A small camera looks out through a hole in a robot's front wall, but is held from the roof. Design what holds it. Datum: midway between two roof bosses, on their lower faces; dimensions in mm.

- The bosses stand 9 either side of the datum and take 2.9 mm screws from below.
- The camera's axis points forward, 16 below the datum. Its four spacers seat on a plane 12.5 ahead of the datum, facing forward.
- M2 screws enter from behind the camera, 10.5 either side of the axis, level with it and 12.5 below it.
- The camera's housing is 8.5 square and reaches 3.5 ahead of the seating plane; a round lens, 7.2 across, continues from there.
- The wall's inner face is 20.4 ahead of the datum, and its hole for the lens is 8 across. The camera goes in from below, already mounted, and needs 4 of free movement to pull its lens out of the wall.
- The camera weighs 4 g. 1,000 a year.

With 4 g to carry, strength is no issue; the lens only has to stay in line with its hole. A bent angle of 2 mm DC01 steel does that without a mould. It is laser-cut, folded, painted and only then tapped, since paint would clog M2 threads.

The top flange runs 20.5 back from the front face and lies under the bosses, with two 3.4 mm holes. These are loose on 2.9 mm screws, so the lens can be centred sideways before tightening. Its height is fixed by the fold, whose usual error of 0.2 the gap of 0.4 round the lens takes up.

The upright is 30 wide and hangs 33.5 down, 5 past the lower camera screws. Its rear face is the camera's seat. A 13 mm window lets the square housing through, whose diagonal is 12.

At 2 mm the sheet holds five turns of M2 thread, so the camera's screws need no nuts: four fewer small parts to hold when the camera is mounted on the bracket. The flange has no lip, so the bracket slides back under the bosses by the 4 mm that frees the lens. Free corners are rounded to 2.

The model, in build123d:

```python
"""Camera bracket. Hangs from the roof: the outer corner lies along y, the flange runs toward -x.

The origin lies on the front face, level with the flange's top, 14.5 ahead of the brief's datum.
The constants count from the robot's own origin, where that datum is (142, 0, 88.5).
"""

from math import radians, tan
from build123d import *

DRAFT = 0.6
M3_CLEAR = 3.4
CAMERA_Z = 72.5
CAMERA_BOSSES = [(142, -9), (142, 9)]
CAMERA_BOSS_Z = 88.5
BEND_R = 1.5
CAMERA_SCREWS = [(x, y) for x in (-10.5, 10.5) for y in (-12.5, 0)]  # M2, from the lens
CAMERA_BRACKET = (30, 156.5, 136, 55)  # width, front face x, rear end x, lower end z
CAMERA_T = 2
CAMERA_WINDOW = 13


def lean(height, angle=DRAFT):
    return height * tan(radians(angle))


def pillars(places, diameter, wide_z, narrow_z, angle=DRAFT):
    """Round bosses or cored holes with draft."""
    height = abs(narrow_z - wide_z)
    planes = [Plane((x, y, wide_z), z_dir=(0, 0, narrow_z - wide_z)) for x, y in places]
    if not angle:
        return [Solid.make_cylinder(diameter / 2, height, plane) for plane in planes]
    return [Solid.make_cone(diameter / 2, diameter / 2 - lean(height, angle), height, plane) for plane in planes]


def bores(places, diameter, from_z, to_z):
    return pillars(places, diameter, from_z, to_z, 0)


def angle_section(foot, height, thickness):
    """An L with its outer corner on the origin: the foot runs along -x, the upright along +y."""
    with BuildSketch() as section:
        Polygon((0, 0), (0, height), (-thickness, height), (-thickness, thickness), (-foot, thickness), (-foot, 0), align=None)
        fillet(section.vertices().sort_by_distance((0, 0))[0], BEND_R + thickness)
        fillet(section.vertices().sort_by_distance((-thickness, thickness))[0], BEND_R)
    return section.sketch


wide, front_x, rear_x, low_z = CAMERA_BRACKET
lens = CAMERA_Z - CAMERA_BOSS_Z
with BuildPart() as bracket:
    with BuildSketch(Plane((0, 0, 0), x_dir=(1, 0, 0), z_dir=(0, 1, 0))):
        add(angle_section(front_x - rear_x, CAMERA_BOSS_Z - low_z, CAMERA_T))
    extrude(amount=wide / 2, both=True)
    fillet(bracket.edges().filter_by(Axis.Z).group_by(Axis.X)[0] + bracket.edges().filter_by(Axis.X).group_by(Axis.Z)[0], 2)
    with BuildSketch(Plane.YZ):
        with Locations((0, lens)):
            Circle(CAMERA_WINDOW / 2)
            with Locations(*CAMERA_SCREWS):
                Circle(1)  # M2
    extrude(amount=-CAMERA_T, mode=Mode.SUBTRACT)
    add(bores([(x - front_x, y) for x, y in CAMERA_BOSSES], M3_CLEAR, 0, -CAMERA_T), mode=Mode.SUBTRACT)

result = bracket.part
```
